- Job: a cross-piece dropped by hand into a four-channel cell box, to carry the springs that press on the cells.
- Datum: the middle of its resting face, on the notch floors.
- Box: 66 mm wide, channels at 16 mm pitch, rim 3 mm above datum. Notches are 3 mm wide at the rim, edges broken 0.3 mm.
- Grooves below the notches: 2.95 mm wide and 14.65 across at datum, 2.46 and 14.16 at the channel floor, 27.7 mm down.
- Springs: one per channel, permanently joined to the front, 12.4 mm wide, top edge 6.7 mm above datum. Each has two pegs, 1.8 mm diameter, 1.4 long, 8 apart, 3.5 above datum.
- Load: each cell pushes its spring back with 1 N, 18.8 mm below datum. Drawing a cell up must not lift this part.
- Beam: 7 mm wide, centred 7.7 to 19.2 mm below datum.
- Rinsed with detergent; 5,000 a year.

Weight cannot hold so light a part down, so the grooves must grip it while a cell is in. The legs follow the grooves with about 0.25 mm of play, but only to a knee 11 mm down. The cell pushes below that knee and cocks the part between the knee and the notch edge, 13.7 mm higher. The reactions add up to 2.1 N for 1 N of push, so at equal friction the grip is twice the drag. With no cell in, it lifts freely.

Below the knee the legs thin to wedge-shaped feet, 0.7 mm narrower on every side, which find the grooves.

It is moulded flat in ABS, so the 8 mm wide beam openings and the blind peg holes, 1.85 mm in diameter and 1.7 mm deep, all draw along the thickness. The bar is 2.7 mm thick and rises 10 mm above the notch floors, with a 1 mm lip behind for the fingers.

The part in FreeCAD (millimetres):

```python
"""Divider."""

import FreeCAD as App
import Part
from FreeCAD import Vector
from math import cos, radians, sin, sqrt, tan

DRAFT = 0.5  # deep faces lean so much
EDGE_DRAFT = 1  # shallow faces
WIDTH = 66
EDGE_R = 0.3
CHANNELS = 4
PITCH = 16
BAR_T, BAR_H = 2.7, 10
LIP, LIP_H, LIP_SLOPE = 1, 1.3, 5
STEP, STEP_Z = 0.2, 6.1
LEG_W, LEG_L = 14.2, 27  # the legs run in the grooves
FOOT_LEAD, FOOT_CORNER = 0.7, 1.2  # each foot narrows so much on all four sides, to find its groove
KNEE_DROP = 11
APERTURE_W, APERTURE_R, SILL = 8, 1.5, 2.5  # beam opening in each leg
CLIP_Z = 6.7  # above the divider's origin
PEG_D = 1.8
PEG_PITCH = 8
PEG_DROP = 3.2
PEG_PLAY, PEG_HOLE_L = 0.05, 1.7  # their blind holes


def run(height, angle):
    """How far a face that leans by angle moves over height."""
    return height * tan(radians(angle))


CHANNEL_X = [(i - (CHANNELS - 1) / 2) * PITCH for i in range(CHANNELS)]
LEG_BACK = [(BAR_T / 2, 0), (BAR_T / 2 - run(KNEE_DROP, DRAFT), -KNEE_DROP),
            (BAR_T / 2 - run(LEG_L, DRAFT) - FOOT_LEAD, -LEG_L)]
DIVIDER_BACK = [(BAR_T / 2 + LIP, BAR_H), (BAR_T / 2 + LIP, BAR_H - LIP_H),
                (BAR_T / 2, BAR_H - LIP_H - run(LIP, LIP_SLOPE)), *LEG_BACK]

front = -BAR_T / 2
back = BAR_T / 2 + LIP


def outline(points, y):
    """A convex outline, given at the back, as the draft narrows it at y."""
    inset = run(back - y, DRAFT)
    corners = [Vector(x, y, z) for x, z in points]
    moved = []
    for i, corner in enumerate(corners):
        u = (corner - corners[i - 1]).normalize()
        v = (corners[(i + 1) % len(corners)] - corner).normalize()
        moved.append(corner + (v - u) * (inset / u.cross(v).Length))
    return Part.makePolygon(moved + moved[:1])


def opening(y):
    """The outline of a beam opening, as the draft widens it at y."""
    r = APERTURE_R + run(back - y, DRAFT)
    x = APERTURE_W / 2 - APERTURE_R
    top, bottom = -APERTURE_R, SILL - LEG_L + APERTURE_R
    arcs = []
    for cx, cz, start in [(x, top, 0), (-x, top, 90), (-x, bottom, 180), (x, bottom, 270)]:
        arcs.append(Part.Arc(*[Vector(cx + r * cos(radians(a)), y, cz + r * sin(radians(a)))
                               for a in (start, start + 45, start + 90)]))
    edges = []
    for arc, following in zip(arcs, arcs[1:] + arcs[:1]):
        edges += [arc.toShape(), Part.LineSegment(arc.EndPoint, following.StartPoint).toShape()]
    return Part.Wire(edges)


# Outline: a comb of four legs, each with its beam opening
foot = LEG_W / 2 - run(LEG_L, DRAFT) - FOOT_LEAD
half = [(LEG_W / 2 + run(BAR_H / 2, DRAFT), BAR_H / 2),  # the legs reach up into the bar
        (LEG_W / 2 - run(LEG_L - FOOT_CORNER, DRAFT), FOOT_CORNER - LEG_L), (foot, -LEG_L)]
bar_points = [(-WIDTH / 2, 0), (WIDTH / 2, 0), (WIDTH / 2, BAR_H), (-WIDTH / 2, BAR_H)]
leg_points = [(-x, z) for x, z in half] + half[::-1]
bar = Part.makeLoft([outline(bar_points, back), outline(bar_points, front)], True, True)
leg = Part.makeLoft([outline(leg_points, back), outline(leg_points, front)], True, True)
aperture = Part.makeLoft([opening(back + 1), opening(front - 1)], True, True)
divider = bar.multiFuse([leg.translated(Vector(x, 0, 0)) for x in CHANNEL_X]).removeSplitter()
divider = divider.cut([aperture.translated(Vector(x, 0, 0)) for x in CHANNEL_X])

# Section: grip lip, stepped bar, and legs that follow the grooves to the knee and then narrow to a wedge
edge_y, edge_z = front + STEP + EDGE_R, BAR_H - EDGE_R
points = [(front + STEP, edge_z), (front + STEP, STEP_Z), (front, STEP_Z),
          *[(-y, z) for y, z in LEG_BACK], *DIVIDER_BACK[::-1], (edge_y, BAR_H)]
rounding = Part.Arc(Vector(-WIDTH, edge_y, BAR_H),
                    Vector(-WIDTH, edge_y - EDGE_R * sqrt(0.5), edge_z + EDGE_R * sqrt(0.5)),
                    Vector(-WIDTH, front + STEP, edge_z))
profile = Part.makePolygon([Vector(-WIDTH, y, z) for y, z in points])
section = Part.Face(Part.Wire(profile.Edges + [rounding.toShape()]))
divider = divider.common(section.extrude(Vector(2 * WIDTH, 0, 0))).removeSplitter()

# Blind holes for the clips' pegs
peg_r = (PEG_D + PEG_PLAY) / 2
holes = [Part.makeCone(peg_r, peg_r - run(PEG_HOLE_L, EDGE_DRAFT), PEG_HOLE_L,
                       Vector(x + side * PEG_PITCH / 2, front, CLIP_Z - PEG_DROP), Vector(0, 1, 0))
         for x in CHANNEL_X for side in (-1, 1)]
divider = divider.cut(holes)

result = divider
Part.show(result)
```
